This link joins a door's hook to the cross-shaft of a toggle clamp and carries up to 34.3 kN in tension. At one end it loops round the hook, whose saddle is 30 mm wide and will be grooved to fit the loop's inside. At the other it passes through two 12.5 mm holes, 53 mm apart, in a shaft whose axis lies 133.8 mm from the loop's centreline. The shaft has flats 13 mm apart, and thin nuts 6 mm high clamp it from both sides. The fitter must be able to shift the shaft 10 mm either way along the link. It is handled daily in oil mist, and production is 5,000 a year.

Holes of 12.5 mm take an M12 thread, and each leg then carries 17.15 kN on 84.3 mm², 203 MPa. The crossbar is worse off, since it bends between saddle and legs, so the rod is 42CrMo4 hardened to class 10.9, which yields at 940 MPa.

One 12 mm rod is threaded at both ends and bent twice while annealed, then hardened, zinc plated and baked. Both bends have the same 15 mm centreline radius, so one tool makes them, and they leave 23 mm of straight crossbar.

The legs are 162 mm long. Behind the shaft and its rear nut that leaves 15.7 mm, or 14.7 mm without the 1 mm end chamfer, enough for the 10 mm of adjustment. The thread is 62 mm long, which gives 21 mm in front of the front nut and ends 85 mm from the bend. The spacing of the legs is gauged, because spread legs bend the crossbar more.

CAD program (OpenSCAD, mm):

```openscad
// U-bolt.

$fn = 96;

CHAMFER = 1;
ROD_D = 12;
LEG_PITCH = 53;
LEG_L = 162;
BEND_R = 15;

eps = 0.01;

// A straight leg along +x, chamfered at its free end.
module leg() {
    r = ROD_D / 2;
    l = LEG_L - BEND_R + eps;
    translate([BEND_R - eps, LEG_PITCH / 2, 0])
        rotate([0, 90, 0])
            rotate_extrude()
                polygon([
                    [0, 0],
                    [r, 0],
                    [r, l - CHAMFER],
                    [r - CHAMFER, l],
                    [0, l]
                ]);
}

module bend() {
    translate([BEND_R, LEG_PITCH / 2 - BEND_R, 0])
        rotate([0, 0, 90])
            rotate_extrude(angle = 90)
                translate([BEND_R, 0])
                    circle(d = ROD_D);
}

union() {
    // The straight piece between the bends
    rotate([90, 0, 0])
        cylinder(d = ROD_D, h = LEG_PITCH - 2 * BEND_R + 2 * eps, center = true);

    for (side = [0, 1])
        mirror([0, side, 0]) {
            bend();
            leg();
        }
}
```
